- Balances a third of a shaking platform: 0.885 kg in all, on a circle of 1 mm radius, so about 295 g mm from each weight.
- Sits on a 9.97 mm vertical shaft with a flat 4.5 mm from the axis. The flat faces the platform's offset, and the weight must act on the opposite side.
- Must not turn or slide on the shaft at up to 1,200 rpm.
- Height available: 10.5 mm, between a pulley below and the moving platform above.
- The next shaft with the same weight is 80 mm away.
- Runs dry, inside a closed case.
- 4,500 needed a year.

Only metal on one side of the shaft counts, so the shape is a half disc of 20 mm radius with a round hub of 10 mm radius. At 8 mm thick the half ring outside the hub gives 2/3 x (20³ - 10³) x 8 x 0.00785 = 293 g mm, close to the 295 asked. The 8 mm leaves 2.5 mm of the height for clearance. Aluminium would need a radius of 28 mm for the same effect.

Mild steel plate is laser cut, and the bore is then reamed to 10 mm for a close slide on the shaft. An M4 hole runs through the hub on the side away from the half disc. Its set screw bears on the shaft's flat, which fixes both angle and height. The weight pulls outward with 4.6 N at 1,200 rpm, and that pull presses the screw against the flat.

The model, in CadQuery:

```python
"""Counterweight."""

import cadquery as cq

SHAFT_D = 10
WEIGHT_R = 20
WEIGHT_HUB = 10
WEIGHT_T = 8

weight = (
    cq.Workplane("XY")
    .moveTo(0, WEIGHT_R)
    .threePointArc((-WEIGHT_R, 0), (0, -WEIGHT_R))
    .lineTo(0, -WEIGHT_HUB)
    .threePointArc((WEIGHT_HUB, 0), (0, WEIGHT_HUB))
    .close()
    .extrude(WEIGHT_T)
    .edges("|Z")
    .fillet(2)
    .faces(">Z")
    .workplane(origin=(0, 0, 0))
    .hole(SHAFT_D)
)

set_screw = (
    cq.Workplane("YZ", origin=(0, 0, WEIGHT_T / 2))
    .circle(2)
    .extrude(WEIGHT_HUB + 1)
)

result = weight.cut(set_screw)
```
